Four linear guide blocks on a robot's bridge must carry its working head, although a fixed cover, 77 mm high and 19.7 to 25 mm ahead of the rail seats, stands between them. From the rail seats and the carriage's middle, in mm: the block tops are 13 ahead, with M3 threads at ±10.5 and ±25.5 along and ±25 and ±45 in height; the head's plate lies 37 ahead, with M4 screws at ±34 along and ±45 in height and 4 mm pins at ±18, 45 up; a belt clamp hangs 13 ahead on M3 screws at -25 and 1, and a switch vane on the left end on M2.5 screws 31 and 37 up, 15.35 ahead. The belt's two runs, 8 to 10.35 above and below the middle, reach 14.5 ahead along the whole carriage. At the right end of travel a 23 mm pulley flange, reaching 16.35 ahead, comes 22.5 under the carriage; the head weighs 9 kg, hangs about 93 ahead and brakes at 4 m/s². Yearly need: 300.

The head can only be reached around the cover, so the carriage is a shallow channel: a 6 mm floor on the blocks, and two arms that pass 1 mm above and below the cover. The floor ends 19 mm ahead of the rail seats, 0.7 mm behind the cover's curved edges, and its screw heads are sunk into it.

The head's moment is 9 × 9.81 × 0.093 = 8.2 N m. Over arms 90 mm apart that is only 91 N, so their 11.5 mm thickness comes from the screws, not from strength. The outer block screws are reached through deep counterbores in the arms; the pins and M4 threads stand between and beside these.

A groove 27 mm wide and 4 mm deep clears the pulley's flange by 0.65 mm. It runs the whole length, because the belt reaches 1.5 mm past the block tops. An island is left in it as the belt clamp's seat, 1 mm clear of each run of the belt.

It is milled from 6061 plate, block seats first, so that the arm faces are cut parallel to them.

CAD program (CadQuery, mm):

```python
"""X carriage. The origin is at its middle, in the plane of the rail seats: x runs right along the travel, y is height, and z points ahead, which the code calls up."""

import cadquery as cq

X_COVER_H = 77
RAIL_12 = dict(length=500, w=12, h=8, pitch=25, top=13, gap=3, block=(34.7, 27), holes=(15, 20), deep=3.5)  # miniature rail, size 12
BLOCK_TOP = RAIL_12["top"]
CLAMP, CLAMP_AT, CLAMP_INNER, CLAMP_SCREWS = (37, 12.5), -12, 7, 26
SWITCH_Y = 24
VANE_HOLES, VANE_Z = (7, 13), 15.35
X_GAUGE = 70
X_BLOCKS = 36
CARRIAGE, CARRIAGE_ROOF, CARRIAGE_TOP, ARM_Y = (78, 102), 19, 37, 45
BELT_ROOM_W, BELT_ROOM_DEEP = 27, 4  # under the carriage, which runs over the motor's pulley at the right end
ARM_SCREWS, ARM_DOWELS = (-34, 34), (-18, 18)
CLEAR = {2.5: 2.9, 3: 3.4, 4: 4.5, 5: 5.5, 6: 6.6}
THREAD = {2.5: 0.45, 3: 0.5, 4: 0.7, 5: 0.8, 6: 1}
SINK_D = {3: 6.5, 4: 8, 5: 9.5, 6: 11}
DOWEL_PRESS = 3.98


def half(size):
    return -size / 2, size / 2


def square(across, along, at=(0, 0)):
    """Four points on a rectangle."""
    return [(at[0] + x, at[1] + y) for x in half(across) for y in half(along)]


def tap(body, plane, points, size, depth):
    """A blind thread, with its core hole three pitches deeper."""
    return (
        body.copyWorkplane(plane)
        .pushPoints(points)
        .hole(size, depth)
        .pushPoints(points)
        .hole(size - THREAD[size], depth + 3 * THREAD[size])
    )


def mirrored(*corners):
    """The corners of a right half, then those of its mirror image."""
    return [*corners, *[(-x, y) for x, y in reversed(corners)]]


def block_holes(gauge, spacing):
    return [point for y in half(gauge) for x in half(spacing) for point in square(*RAIL_12["holes"], at=(x, y))]


CLAMP_HOLES = [(CLAMP_AT + x, 0) for x in half(CLAMP_SCREWS)]
SLIDE_SCREW_SEAT = BLOCK_TOP + 3

end, side, arm = CARRIAGE[0] / 2, CARRIAGE[1] / 2, X_COVER_H / 2 + 1
top = cq.Workplane("XY", origin=(0, 0, CARRIAGE_TOP))
left = cq.Workplane("ZY", origin=(-end, 0, 0))

carriage = (
    cq.Workplane("YZ")
    .polyline(mirrored((side, BLOCK_TOP), (side, CARRIAGE_TOP), (arm, CARRIAGE_TOP), (arm, CARRIAGE_ROOF)))
    .close()
    .extrude(end, both=True)
)

# room for the belt and its pulleys
belt_room = (
    cq.Workplane("XY", origin=(0, 0, BLOCK_TOP))
    .rect(CARRIAGE[0], BELT_ROOM_W)
    .moveTo(CLAMP_AT, 0)
    .rect(CLAMP[0], 2 * CLAMP_INNER)
    .extrude(BELT_ROOM_DEEP)
)
carriage = carriage.cut(belt_room)

carriage = (
    carriage.copyWorkplane(top)
    .pushPoints(block_holes(X_GAUGE, X_BLOCKS) + CLAMP_HOLES)
    .cboreHole(CLEAR[3], SINK_D[3], CARRIAGE_TOP - SLIDE_SCREW_SEAT, CARRIAGE_TOP - BLOCK_TOP)
)
carriage = tap(carriage, top, [(x, y) for x in ARM_SCREWS for y in half(2 * ARM_Y)], 4, 11)
carriage = (
    carriage.copyWorkplane(top)
    .pushPoints([(x, ARM_Y) for x in ARM_DOWELS])
    .hole(DOWEL_PRESS, CARRIAGE_TOP - BLOCK_TOP)
)
carriage = tap(carriage, left, [(VANE_Z, SWITCH_Y + y) for y in VANE_HOLES], 2.5, 5)

result = carriage
```
